Design the front closure of a 20 mm air cylinder. It guides and seals an 11.97 mm rod that slides and turns, and it centres a plate in front.

Datum: the cylinder's front face.
- Behind it, a 22 mm mouth ends in a step at 6.1 mm, where the bore begins. A snap ring of 19.1 mm inside diameter holds the cover, with its inner side at 4.1 mm.
- The rod's bumper stops against the cover 19.9 mm behind the face. A 2 mm air hole is centred at 26 mm and must stay open.
- In front, a plate with an 18 mm recess locates on the cover, over 3 mm.

It houses a 12 x 14 x 15 bronze bush, a 12 x 16 x 3.5 rod seal with a 14 x 1.2 wiper lip, and a 17 x 1.5 O-ring. The rod presses sideways with up to 400 N in clamping and about 1,200 N in a rare knock, and the stop takes 314 N at 10 bar. Chips and coolant reach the front. Make 1,200 yearly.

Side load and sealing both depend on the bush running true with the cylinder bore. I turn the cover from 6061-T6 and cut spigot and bush seat in one chucking. It is anodised with the seat plugged, so the press fit keeps its size.

The cover is 22.9 mm long. Its 19.92 mm spigot sits in the bore, and a 2 mm flange rests on the step behind the snap ring. The bush enters from the inner end, 15 mm deep, which spreads 400 N to 400 / (12 × 15) = 2.2 MPa. The O-ring groove lies over it and leaves a 1.8 mm wall.

The seal groove is at the outer end, with a recess for the wiper, so chips meet the wiper before the seal or bush. The wall beside this groove is about 1 mm, the thinnest in the part. The pilot is 17.92 mm across, which passes the snap ring and fits the plate.

The part in OpenSCAD (millimetres):

```openscad
// Rod cover. Z runs forward from its inner end; the cylinder's front face is at Z = 19.9.

$fn = 96;

BORE = 20;
CLAMP_STROKE = 10;  // straight
SWING_STROKE = 11;  // turning
STROKE = CLAMP_STROKE + SWING_STROKE;
COATED_FIT = 0.08;  // play of the anodised cover's locating fits, taken off the cover
EDGE = 0.3;  // broken edges
LEAD_IN = 0.5;
BODY_L = 105.5;
CIRCLIP_GROOVE_W = 1.1;
CIRCLIP_GROOVE_AT = 3;
FLANGE_AT = CIRCLIP_GROOVE_AT + CIRCLIP_GROOVE_W;  // from each end of the body
// of the cover, and of the cap that closes the cylinder's rear end
FLANGE_D = 21.8;
FLANGE_T = 2;
SPIGOT_IN_BORE = BORE - COATED_FIT;  // diameter
MOUTH_DEPTH = FLANGE_AT + FLANGE_T;
ORING_ROOT_D = 17.6;
ORING_GROOVE_W = 2;
ORING_FROM_FLANGE = 2;
BUMPER_T = 2;
CAP_L = 8.5;
PISTON_AT = FLANGE_AT + CAP_L + BUMPER_T;
PISTON_L = 16;
ROD_AT = PISTON_AT + PISTON_L;
CAM_L = 32;
COVER_AT = ROD_AT + CAM_L + BUMPER_T + STROKE;
PILOT_D = 18;
PILOT_H = 3;
COVER_L = BODY_L + PILOT_H - COVER_AT;
COVER_FLANGE_AT = BODY_L - MOUTH_DEPTH - COVER_AT;
BUSH_OD = 14;
BUSH_L = 15;
THROAT_D = 12.5;
ROD_SEAL_OD = 16;
ROD_SEAL_W = 3.5;
WIPER_LIP_D = 14;
WIPER_LIP_T = 1.2;
ROD_SEAL_AT = COVER_L - WIPER_LIP_T - ROD_SEAL_W;

// A turned piece, from [diameter, z] corners.
module turned(points) {
    rotate_extrude()
        polygon([for (p = points) [p[0] / 2, p[1]]]);
}

module cover() {
    land = SPIGOT_IN_BORE;
    pilot = PILOT_D - COATED_FIT;
    oring_top = COVER_FLANGE_AT - ORING_FROM_FLANGE;
    wiper_at = COVER_L - WIPER_LIP_T;

    turned([
        // land, with its O-ring groove
        [land - 2 * LEAD_IN, 0],
        [land, LEAD_IN],
        [land, oring_top - ORING_GROOVE_W],
        [ORING_ROOT_D, oring_top - ORING_GROOVE_W],
        [ORING_ROOT_D, oring_top],
        [land, oring_top],
        [land, COVER_FLANGE_AT],
        // flange
        [FLANGE_D, COVER_FLANGE_AT],
        [FLANGE_D, COVER_FLANGE_AT + FLANGE_T],
        // pilot
        [pilot, COVER_FLANGE_AT + FLANGE_T],
        [pilot, COVER_L - LEAD_IN],
        [pilot - 2 * LEAD_IN, COVER_L],
        // wiper lip
        [WIPER_LIP_D + 2 * EDGE, COVER_L],
        [WIPER_LIP_D, COVER_L - EDGE],
        [WIPER_LIP_D, wiper_at],
        // rod seal
        [ROD_SEAL_OD, wiper_at],
        [ROD_SEAL_OD, ROD_SEAL_AT],
        // throat
        [THROAT_D, ROD_SEAL_AT],
        [THROAT_D, BUSH_L],
        // bush
        [BUSH_OD, BUSH_L],
        [BUSH_OD, EDGE],
        [BUSH_OD + 2 * EDGE, 0]
    ]);
}

cover();
```
